Below a curved conveyor belt its return run hangs free and must not sag on to the frame. I want plain supports for it, one at each of four pairs of legs, which makes 120 a year.

Each support spans level from an inner leg to an outer leg, along the curve's radius. The legs' facing sides are at radii of 702 and 1,307.8 mm. Call the belt's underside height zero; the support's axis is to be 12 mm below it. Near the outer leg, at radii from 1,296 to 1,304 mm, a guide bead hangs 5 mm down from the belt and must run clear. A holder 5° along the curve from each support lets this edge drop by 1 mm at most.

The belt's return run weighs about 3.5 kg in all and only touches when it sags. It moves at up to half a metre a second, so no edge may cut it.

A support that the belt brushes at speed should have no edges and no paint to rub off, so I use round bright bar in 304, passivated. It is sawn to 605.8 mm, the distance between the legs, and welded to both.

The bead sets the upper limit for the diameter. With the axis 12 mm below the belt, 12 mm bar has its top 6 mm below the belt and 1 mm below the bead. The holder lets the bead drop by as much, so the bead can touch the bar: as drawn, it misses the need to run clear. The diameter must come down to 10 mm, which leaves 1 mm below the bead at its lowest. Even then the bar may be welded a little low but never high.

The load is small. A quarter of the belt is about 9 N, which bends the bar by 0.15 mm at most and stresses it by under 5 MPa. With 10 mm bar these become about 0.3 mm and under 9 MPa. Stiffness therefore asks for nothing thicker. A turning roller would need bearings for a contact that happens only when the belt hangs slack.

The part in build123d (millimetres):

```python
"""Return bar. Its axis lies on z, which runs outward along the curve's radius from the inner leg's side at z = 0."""

from build123d import *

Z = Vector(0, 0, 1)
TUBE_50 = (50, 50, 4)
RETURN_BAR_D = 12
CURVE_LEG_R = (677, 1332.8)


def extent(pair):
    return pair[1] - pair[0]


def boss(d, way, length, *starts, mode=Mode.ADD):
    """Cylinders that run from each start along a way."""
    with Locations(*(Plane(start, z_dir=way) for start in starts)):
        Cylinder(d / 2, length, align=(Align.CENTER, Align.CENTER, Align.MIN), mode=mode)


with BuildPart() as bar:
    boss(RETURN_BAR_D, Z, extent(CURVE_LEG_R) - TUBE_50[0], (0, 0, 0))

result = bar.part
```
